Paper cups drop one at a time from a dispenser into a robot's open fingers. Between the two, something must keep each cup upright and hide the mechanism above. The yearly need is 100.

- Cup: rim 90 across, base 59, height 110, weight about 12 g.
- It drops through a 98 mm hole in a painted steel floor, 1.5 thick; this part hangs under that floor, round the hole.
- The fingers' upper edge waits about 140 below the floor, and the hand comes in from the side. Keep everything below 80 free.
- Behind, a sheet column stands 65 from the cup's axis; in front, the floor ends 62 from it.
- No load but knocks from the hand or a cleaning cloth.
- In full view of the guests, and near food.

A falling cup can tip only while nothing holds its rim. If the fingers wait 140 below the floor, the rim is already 30 below it when the base reaches them, with only the shroud round it. I make the shroud 64 long: it still overlaps the rim by 34 mm there, and ends 16 above the space to be kept free.

A round tube of 110 × 2 does the job. Its 106 bore gives the rim 8 mm all round, so a cup falls freely, and it sits outside the 98 hole with a ledge to weld on. Outside, it stays 10 mm off the column and 7 inside the floor's front edge.

But the shroud alone doesn't keep a cup upright. When the base reaches fingers that wait at 140, the rim can lie 8 mm to one side, and the cup's wall, 80 across at the shroud's lower edge, 13 to the other. That is 21 mm in 34: a lean of 30° or more, with the base nearly 50 mm off the axis. Because the cup tapers, a tighter or longer tube wouldn't cure it. So I ask the designer of the arm's moves to raise the fingers' waiting place by 40, to 100 below the floor: the base is then 10 mm between them while the rim is still in the floor's hole, and 36 stay free under the shroud. From there the shroud keeps the rim within 8 mm of the axis while the cup sinks into the fingers. It is close, but it fits: until the dispenser turns, the next cup's base hangs about 14 above the fingers, and the arm's wrist stays about 7 off the dispenser's front. With the cup in hand, they go down by 40 before they move off. The shroud is the same for either place, but at 140 a cup can miss the fingers.

Steel S235 welds to the floor and is painted with it, so the two look like one piece. The part is a saw cut from stock tube with square ends; a flared or rolled mouth would gain nothing with this much play. Left as sawn, though, the lower end would have sharp edges, which can cut a hand that wipes there and which paint covers thinly. So both of them are broken by 0.5 before painting; the upper end stays square for the weld.

The part in CadQuery (millimetres):

```python
"""Cup shroud."""

import cadquery as cq

CUP_TUBE = 110
CUP_TUBE_WALL = 2
SHROUD_L = 64
SHROUD_EDGE = 0.5  # broken off the lower end's edges, where a hand wipes


shroud = (
    cq.Workplane("XY")
    .circle(CUP_TUBE / 2)
    .circle(CUP_TUBE / 2 - CUP_TUBE_WALL)
    .extrude(-SHROUD_L)
    .faces("<Z")
    .edges()
    .chamfer(SHROUD_EDGE)
)

result = shroud
```
